This bracket holds a waterproof servo on a hull's end and carries the hinge's lower bearing. Ten a year, under water. Datum: output axis, underside of the servo's ears; the hull is toward −x.

- Servo: case x = −30.3 to 10.1, 20 mm wide, down to z = −26.7. Ear holes 49.5 × 10 mm apart, centred on x = −10.1. Its flat lead leaves forward at z = −22.7, plug attached, and must return toward the hull.
- Hull face at x = −42: four M3 threads on a 24 mm square and a 10 mm recess, both centred on z = −9; 16 mm fittings at y = ±22.5, z = −9.
- Bush: 8 mm outside, 5 mm deep, flange 12 × 1 mm, coaxial with the output.
- The hinged arm's top is at z = −34.6. At full swing its finger lies 45° from −x, against a 5 mm high rubber wedge held here.
- Neighbours sweep past in front at 20.3 mm radius.
- Torque: 3.2 N m driving; 7 N m at the stop, 17.5 mm out.

The bearing must line up with a servo whose case size varies. I print a box in PA12 powder with 0.5 mm of room round the case and eight crush ribs that centre it. Their tips stand 40.4 and 20 mm apart, just the case's nominal size, so a smaller case sits loose by what it lacks: it gets tape, equally thick on opposite sides, until the ribs hold it. The bush's 8 mm seat is reamed from those same ribs.

The box has 3 mm side walls and a 6 mm floor, and its front is rounded to 19.5 mm about the axis, 0.8 mm inside the sweep. The ears are screwed into brass inserts.

At the stop, 7 N m at 17.5 mm is 400 N. The post for the rubber and the bush sit in the same floor, so this force closes there and only the torque reaches the foot: 7000 / 24 / 2 = 146 N a screw. The post's section of about 139 mm² sees 3 MPa of shear. A lip keeps the rubber on.

It is printed on its side so that the layers follow the load. The lead slides down an open slot with its plug on and is pressed into a springy duct beside the case.

The part in CadQuery (millimetres):

```python
"""Servo cradle. A box that holds a servo by its ears and carries the lower bush in its floor."""

import math
import cadquery as cq

BAY = 42  # from the output's axis to the hull face
M3 = 3
M3_CLEAR = 3.4
SCREW_COLLAR_D = 6.9
INSERT_L, INSERT_WALL, INSERT_TIGHT = 6, 0.5, 0.1  # heat-set inserts, drawn without the knurl that melts into the plastic
INSERT_HOLE = M3 + 2 * INSERT_WALL - INSERT_TIGHT
WASHER = (7, 0.5)
PILOT_D, PILOT = 10, 1.5  # the hull face's recess, which centres the foot
PRINT_PLAY = 0.3  # round a printed fit
EDGE = 0.5  # broken edges and lead-ins
FOOT_SQUARE = 24
FOOT_HOLES = [(y * FOOT_SQUARE / 2, z * FOOT_SQUARE / 2) for y in (-1, 1) for z in (-1, 1)]
PORT_Y = 22.5
HULL_PORTS = [(s * PORT_Y, 0) for s in (-1, 1)]  # the two fittings beside the foot
SERVO_Z = 9  # the ears above the hull axis
SERVO_L = 40.4
SERVO_W = 20
SERVO_NEAR = 10.1
SERVO_DOWN = 26.7
SERVO_MID = SERVO_NEAR - SERVO_L / 2
EAR_PITCH = (49.5, 10)
EAR_HOLES = [(SERVO_MID + x * EAR_PITCH[0] / 2, y * EAR_PITCH[1] / 2) for x in (-1, 1) for y in (-1, 1)]
CRADLE_W, CRADLE_FOOT, CRADLE_FLOOR, CRADLE_SWEEP, CRADLE_GAP = 27, 4, 6, 19.5, 0.5  # its front is rounded to pass the neighbours that sweep by
CRADLE_TOP = -SERVO_DOWN - CRADLE_GAP  # of its floor
CRADLE_BOTTOM = CRADLE_TOP - CRADLE_FLOOR
FOOT_W, FOOT_CORNER, PORT_ROOM = 32, 4, 17.6
RIB_R, RIB_Z, RIB_X, RIB_Y = 1, (-4, -16), 16, 6  # crush ribs centre the case over the lower pivot
RIBS = [(SERVO_MID + sx * x, sy * y) for x, y in ((RIB_X, SERVO_W / 2 + RIB_R), (SERVO_L / 2 + RIB_R, RIB_Y)) for sx in (-1, 1) for sy in (-1, 1)]
LEAD_NOTCH, LEAD_SLOT, LEAD_WAY = (1.8, 5), 2, -18.5  # the lead slides down an open slot with its plug on, and turns aside under this height
SCREW_WAY_R, LEAD_Y = SCREW_COLLAR_D / 2 + PRINT_PLAY, FOOT_SQUARE / 2  # the lead then runs along the case, in the way of a foot screw
DUCT, DUCT_WALL, DUCT_SLIT = (-13, 9), 1.5, 1.1  # a springy cover keeps it there; it is pressed in edgewise through the slit
STOP_ANGLE, STOP_FLANK, STOP_END = 45, (12, 23), 31  # a rubber wedge under the floor; the hinged arm's fingers come to lie along its flanks
BUFFER_T, BUFFER_WALL, BUFFER_BACK, BUFFER_LIP = 5, 6, 3, (1, 1.2)  # 85 Shore A: it takes the 0.5 J of a hull that swings free in 2.5 mm, with 7 N m
FINGER_W = 10
BUSH_D = 8
BUSH_LEAD = 0.3


def wedge(inset, end):
    """The outline of the stop, its flanks so far inside the fingers' edges."""
    lean, aside = math.radians(STOP_ANGLE), FINGER_W / 2 + inset
    half = [(-s * math.cos(lean) - aside * math.sin(lean), s * math.sin(lean) - aside * math.cos(lean)) for s in STOP_FLANK]
    half.append((-end, half[-1][1]))
    outline = half + [(x, -y) for x, y in half[::-1]]
    return cq.Sketch().polygon(outline + outline[:1]).vertices().fillet(EDGE).reset()


foot = cq.Plane(origin=(-BAY, 0, -SERVO_Z), xDir=(0, 1, 0), normal=(1, 0, 0))
front, (lip, lip_t) = SERVO_NEAR + CRADLE_GAP, BUFFER_LIP
corner = math.sqrt(CRADLE_SWEEP**2 - (CRADLE_W / 2) ** 2)

part = (
    cq.Workplane("XY", origin=(0, 0, CRADLE_BOTTOM))
    .moveTo(-BAY, -CRADLE_W / 2)
    .lineTo(corner, -CRADLE_W / 2)
    .threePointArc((CRADLE_SWEEP, 0), (corner, CRADLE_W / 2))
    .lineTo(-BAY, CRADLE_W / 2)
    .close()
    .extrude(-CRADLE_BOTTOM)
)
pocket = (
    cq.Workplane("XY", origin=(SERVO_MID, 0, 0))
    .rect(SERVO_L + 2 * CRADLE_GAP, SERVO_W + 2 * CRADLE_GAP)
    .extrude(CRADLE_TOP)
)
part = (
    part.cut(pocket)
    .faces(">Z")
    .edges(cq.selectors.BoxSelector((1 - BAY, 1 - CRADLE_W / 2, -1), (front + 1, CRADLE_W / 2 - 1, 1), boundingbox=True))
    .chamfer(PRINT_PLAY)
)

rib = (
    cq.Workplane("XZ")
    .polyline([(0, RIB_Z[1]), (RIB_R, RIB_Z[1]), (RIB_R, RIB_Z[0]), (RIB_R / 4, RIB_Z[0] + 3 * RIB_R), (0, RIB_Z[0] + 3 * RIB_R)])
    .close()
    .revolve(360, (0, 0), (0, 1))
)
for x, y in RIBS:
    part = part.union(rib.translate((x, y, 0)))

notch = (
    cq.Workplane("XY", origin=(front, 0, 0))
    .rect(2 * LEAD_NOTCH[0], LEAD_NOTCH[1])
    .extrude(CRADLE_TOP)
    .edges("|Z")
    .fillet(1.2)
)
slot = (
    cq.Workplane("XY", origin=(front + CRADLE_SWEEP / 2, 0, 0))
    .rect(CRADLE_SWEEP, LEAD_SLOT)
    .extrude(CRADLE_TOP)
)
# the lead's way out, open to the front and to one side
way_out = cq.Workplane("XY", origin=(front, 0, CRADLE_TOP)).box(CRADLE_SWEEP, CRADLE_W, LEAD_WAY - CRADLE_TOP, centered=False)
part = part.cut(notch).cut(slot).cut(way_out)

# the duct's cover
cover = (
    cq.Sketch()
    .push([(LEAD_Y, -LEAD_Y)])
    .circle(SCREW_WAY_R + DUCT_WALL)
    .reset()
    .rect(CRADLE_W, 2 * FOOT_W, mode="s")
    .push([(CRADLE_W / 2 + DUCT_SLIT / 2, -LEAD_Y / 2)])
    .rect(DUCT_SLIT, LEAD_Y, mode="s")
    .reset()
)
part = part.union(cq.Workplane(foot).workplane(offset=BAY + DUCT[0]).placeSketch(cover).extrude(DUCT[1] - DUCT[0]))

plate = cq.Workplane(foot).rect(FOOT_W, FOOT_W).extrude(CRADLE_FOOT).edges("|X").fillet(FOOT_CORNER)
ports = cq.Workplane(foot).pushPoints(HULL_PORTS).circle(PORT_ROOM / 2).extrude(CRADLE_FOOT)
part = part.union(plate.cut(ports))

# the foot's screws, with a way for head and key
screws = cq.Workplane(foot).pushPoints(FOOT_HOLES).circle(M3_CLEAR / 2).extrude(CRADLE_FOOT)
screw_ways = cq.Workplane(foot).workplane(offset=CRADLE_FOOT).pushPoints(FOOT_HOLES).circle(SCREW_WAY_R).extrude(2 * BAY)
part = part.cut(screws).cut(screw_ways)

# room for the washers beside the foot
washers = cq.Workplane("XY").pushPoints(EAR_HOLES).circle(WASHER[0] / 2 + 2 * PRINT_PLAY).extrude(FOOT_W)
part = part.cut(washers)

pilot = cq.Solid.makeCone(
    PILOT_D / 2 - PRINT_PLAY,
    PILOT_D / 2 - 2 * PRINT_PLAY,
    PILOT - PRINT_PLAY,
    cq.Vector(-BAY, 0, -SERVO_Z),
    cq.Vector(-1, 0, 0),
)
part = part.union(cq.Workplane(obj=pilot))

stop = (
    cq.Workplane("XY", origin=(0, 0, CRADLE_BOTTOM))
    .placeSketch(wedge(BUFFER_WALL, STOP_END - BUFFER_BACK))
    .extrude(-BUFFER_T)
)
stop_lip = (
    cq.Workplane("XY", origin=(0, 0, CRADLE_BOTTOM - BUFFER_T))
    .placeSketch(wedge(BUFFER_WALL - lip, STOP_END - BUFFER_BACK + lip))
    .extrude(-lip_t)
)
part = part.union(stop).union(stop_lip)

inserts = cq.Workplane("XY").pushPoints(EAR_HOLES).circle(INSERT_HOLE / 2).extrude(-(INSERT_L + 1))
part = part.cut(inserts)

# H7 seat for the bush
result = (
    part.copyWorkplane(cq.Workplane("YX", origin=(0, 0, CRADLE_BOTTOM)))
    .pushPoints([(0, 0)])
    .cskHole(BUSH_D, BUSH_D + 2 * BUSH_LEAD, 90, depth=CRADLE_FLOOR)
)
```
